A robot's upper arm hangs between two cheeks. A gear holds it on one side and fixes it along the axis. We need the axle for the other side, with the arm's cable loom running through its middle. 40 a year.

Datum: the outer cheek's seat, a recess 142 mm across with four M5 threads on 132 mm. Inside it the cheek's bore is 122 mm. The arm carries a ball bearing, 120 × 150 × 16 mm, whose near face lies 15 mm inward of the seat. Gear and cheeks may be 0.12 mm out of line.

Half the arm's weight, about 180 N, rests here, and some 8 kN for a moment when the arm runs onto its end stop. The loom carries plugs of 19 mm, which must pass. Outside the seat, 20 mm are free.

Everything here is round and shares one axis, so it is turned from 6061 bar, with journal, pilot and bore in one chucking. The load always points the same way on the standing axle, so the bearing's inner ring needs only a push fit.

The journal is 120 mm and the bore 112 mm, far more than the plugs need. Even 8 kN, 23 mm from the seat, on a section modulus of 41,000 mm³ gives under 5 MPa.

The bearing does the centring while the screws are tightened. The pilot is therefore 121.7 mm in the 122 mm bore: 0.15 mm each way, more than the 0.12 mm of misalignment. If a hard stop overcomes the screws' friction, the pilot bears after that shift.

The shoulder stops 0.3 mm short of the bearing, so the gear alone locates the arm. An 8 mm flange, 141.5 mm across, carries the four screws.

The part in OpenSCAD (millimetres):

```openscad
// Shoulder stub.

$fn = 360;
eps = 0.01;

clear_m5 = 5.5;
lead_in = 0.5;
stub_play = 0.3;
float = 0.3;  // along an axis, where another face already locates the piece

gear_flange = 142;
gear_flange_pcd = 132;
gear_seal = 122;

bearing_bore = 120;
bearing_width = 16;

stub_screws = 4;

fork_seat = 85;
fork_face = 70;
fork_stub = 8;

// The gear's own bearing locates the link along the axis, so the far bearing floats.
journal = bearing_bore / 2;
shoulder = fork_face - fork_seat + float;
pilot = (gear_seal - stub_play) / 2;
flange = gear_flange / 2 - 0.25;
tip = shoulder - float - bearing_width;

stub_profile = [
    [journal - 4, tip, 1],
    [journal, tip, lead_in],
    [journal, shoulder],
    [pilot, shoulder, 0.2],
    [pilot, 0],
    [flange, 0, 0.3],
    [flange, fork_stub, 0.3],
    [journal - 4, fork_stub, 2]
];

function xy(p) = [p[0], p[1]];

function toward(a, b, distance) = a + (b - a) * distance / norm(b - a);

// A lathe profile [r, z], in which corners given as [r, z, chamfer] are broken.
function chamfered(profile) = let (n = len(profile)) [
    for (i = [0 : n - 1])
        let (
            corner = profile[i],
            before = profile[(i + n - 1) % n],
            after = profile[(i + 1) % n]
        )
        each len(corner) == 3
            ? [for (other = [before, after]) toward(xy(corner), xy(other), corner[2])]
            : [corner]
];

module bolt_circle(pcd, count) {
    for (i = [0 : count - 1])
        rotate([0, 0, (i + 0.5) * 360 / count])
            translate([pcd / 2, 0, 0])
                children();
}

difference() {
    rotate_extrude()
        polygon(chamfered(stub_profile));

    bolt_circle(gear_flange_pcd, stub_screws)
        translate([0, 0, -eps])
            cylinder(d = clear_m5, h = fork_stub + 2 * eps);
}
```
